This bar carries an actuator's push to the metal linkage of a flapping wing and keeps 600 V away from it. Measure x outward from the actuator cap's outer face and y sideways from the actuator's axis.

- Cap: 0.16 mm thick, with an upright slot 1.0 by 0.2 mm centred on y = −0.19. Behind it is an open 1.5 mm bore.
- Link: upright, 1.2 mm tall, from x = 0.76 to 2.16. Its free face is at y = −0.10.
- Frame web: x = 0.88 to 1.04, with a window 0.9 mm wide and 1.6 mm high, centred on the axis. Nothing may rub there.

The force is 0.36 N at 400 Hz, acting along the axis. At assembly the cap joint must allow 0.05 mm of adjustment along x, so the wing can be set straight before it is fixed. Quantity: 80 a year. Our shop can't cut glass fibre.

It has to insulate, and glass laminate is ruled out, so it is phenolic sheet, 0.16 mm thick to suit the slot, cut flat by laser.

The bar is 1.1 mm tall, which leaves 0.25 mm above and below in the window. It ends at x = 1.41 and so laps the link by 0.65 mm. The glue there sees 0.36 / (0.65 × 1.1) = 0.5 MPa. Between cap and link 0.76 mm of bare phenolic remains. The laser chars the edges there, and char conducts, so they must be rubbed back to clean phenolic with fine abrasive before the bar is glued in.

At the cap it narrows to a tab 0.8 mm wide that reaches 0.24 mm in, through the slot and into the bore. The shoulders stop 0.05 mm short of the cap, which is the adjustment.

The force runs 0.19 mm beside the bar and bends it by 0.069 N·mm. With the direct load that makes about 23 MPa at the tab, its weakest section. The corners beside the tab have a 0.05 mm radius.

The model, in CadQuery:

```python
"""Connector. Insulates the cap, whose outer face is x = 0, from the input link. Drawn lying flat: here y is its height and z its thickness."""

import cadquery as cq

SHEET = 0.16  # cages, struts, caps, connectors and crank arms
TAB_R = 0.08  # lead-in on the corners of tabs
BEAM_R = 0.05  # inside corners as the laser leaves them
ROLL_LENGTH = 8.8
PASTE = 0.08
CAP_X = ROLL_LENGTH / 2 + PASTE
CAP_TAB, CAP_FLOAT = 0.8, 0.05  # the tab floats in its slot until it is glued, so the wing rests straight
CONNECTOR_HEIGHT, CONNECTOR_LAP = 1.1, 0.65
STROKE_X = 7.0
FLEXURE = 0.4
INPUT_LENGTH = 1.4
INPUT_X = -FLEXURE / 2 - INPUT_LENGTH

end = STROKE_X + INPUT_X + CONNECTOR_LAP - CAP_X - SHEET
tab = (
    cq.Workplane("XY")
    .box(2 * (SHEET + PASTE), CAP_TAB, SHEET, centered=(True, True, False))
    .edges("|Z")
    .fillet(TAB_R)
)
inside_corners = cq.selectors.BoxSelector(
    (0, -CAP_TAB / 2 - BEAM_R, 0), (2 * CAP_FLOAT, CAP_TAB / 2 + BEAM_R, SHEET)
)
bar = (
    cq.Workplane("XY", origin=(CAP_FLOAT, 0, 0))
    .box(end - CAP_FLOAT, CONNECTOR_HEIGHT, SHEET, centered=(False, True, False))
    .union(tab)
    .edges("|Z")
    .edges(inside_corners)
    .fillet(BEAM_R)
)

result = bar
```
